A feeder protection relay measures line current with a transformer on the far side of its input card, and this conductor takes the current from a screw terminal on the near side once through that transformer, with no solder in the path. With heights from the card's near face and distances from the screw's axis, a cage 5 mm long with a 4.4 mm throat clamps the wire against the conductor's underside at 8.9 mm, the M2.5 screw presses on its top with up to 1300 N, and a housing slot of 3.9 x 0.96 mm grips it behind the cage; 25.7 mm back lie a card hole, 4.9 mm across and 1.6 mm long, and a transformer bore that narrows to 4.9 mm, beyond which a return bar is crimped on between 25.9 and 30.9 mm below the near face. It must survive 500 A for 1 s in air of 68 °C, and 40,000 are needed a year.

The terminal blade and the transformer's single turn are one strip, so no joint lies between the wire and the transformer. It is stamped and bent from CuCr1Zr, 4 x 1 mm. At 500 / 4 = 125 A/mm² it heats by about 100 K in the second, before its resistance rises; brass would gain nearly 300 K. The alloy also has to be hard: the screw's end, 3 mm² at the thread's core, puts 1300 / 3 = 430 MPa on the blade, which would dent soft copper.

The blade is 0.1 mm wider than the housing's slot, so it stays where it is pressed in, and it has 0.2 mm a side in the cage. Its tip is level with the cage's front, so the wire is clamped over the full 5 mm.

One bend of 1 mm inside radius turns the leg down. Its diagonal is 4.1 mm, which passes the 4.9 mm bore. The leg ends level with the crimp. Corners cut by 0.3 mm at both ends help it find the slot and the holes. Tin plating lets it be soldered to the card.

CAD program (FreeCAD, mm):

```python
"""Primary loop.

z is the height from the card's near face, y the depth from the relay's rear face; the screw's axis is at y = 8.3.
"""

import math

import FreeCAD as App
import Part
from FreeCAD import Vector

PCB = 1.6
TAIL = 3
SCREW_Y = 8.3
SILL = 5.3
OPENING = 3.6
CAGE_L = 5
BLADE_W = {"narrow": 2, "wide": 4}
BLADE_T = 1
BLADE_R = 1
POINT = 0.3
LEG_W = 1
BLADE_TIP = SCREW_Y - CAGE_L / 2
BLADE_Z = SILL + OPENING
CUP_H = 18.8
CT_ROWS = (60.5, 34)
BAR_Z = CUP_H + 3.5
BAR_LAP = 7


def strip(points, t, r):
    """Section of a bent strip along its middle line."""
    (tip, z), (y, _), (_, end) = points
    h = t / 2
    cy, cz = y - h - r, z - h - r  # centre of the bend

    def bend(radius):
        d = radius * math.sqrt(0.5)
        return Part.Arc(
            Vector(0, cy, cz + radius),
            Vector(0, cy + d, cz + d),
            Vector(0, cy + radius, cz),
        ).toShape()

    leg = Part.makePolygon([
        Vector(0, y + h, cz),
        Vector(0, y + h, end),
        Vector(0, y - h, end),
        Vector(0, y - h, cz),
    ])
    blade = Part.makePolygon([
        Vector(0, cy, z - h),
        Vector(0, tip, z - h),
        Vector(0, tip, z + h),
        Vector(0, cy, z + h),
    ])
    return Part.Face(Part.Wire([bend(r + t)] + leg.Edges + [bend(r)] + blade.Edges))


def contact_line(kind, leg_y):
    """Middle line of a contact (y, z); a wide one's leg runs on down past the transformer's far end."""
    z = BLADE_Z + BLADE_T / 2
    return [(BLADE_TIP, z), (leg_y, z), (leg_y, -TAIL if kind == "narrow" else -PCB - BAR_Z - BAR_LAP)]


kind = "wide"
leg_y = CT_ROWS[1]

line = contact_line(kind, leg_y)
width = BLADE_W[kind]
contact = strip(line, BLADE_T, BLADE_R).extrude(Vector(width, 0, 0))
contact.translate(Vector(-width / 2, 0, 0))
if kind == "narrow":
    for s in (-1, 1):
        x = s * (LEG_W / 2 + 1)
        contact = contact.cut(Part.makeBox(2, 2, TAIL, Vector(x - 1, leg_y - 1, -TAIL)))

# side edges of the blade's tip and of the leg's end
leg_end = line[-1][1]
edges = [
    e for e in contact.Edges
    if abs(e.CenterOfMass.x) > 0.1
    and (abs(e.CenterOfMass.y - BLADE_TIP) < 1e-4 or abs(e.CenterOfMass.z - leg_end) < 1e-4)
]
contact = contact.makeChamfer(POINT, edges)

result = contact
Part.show(result)
```
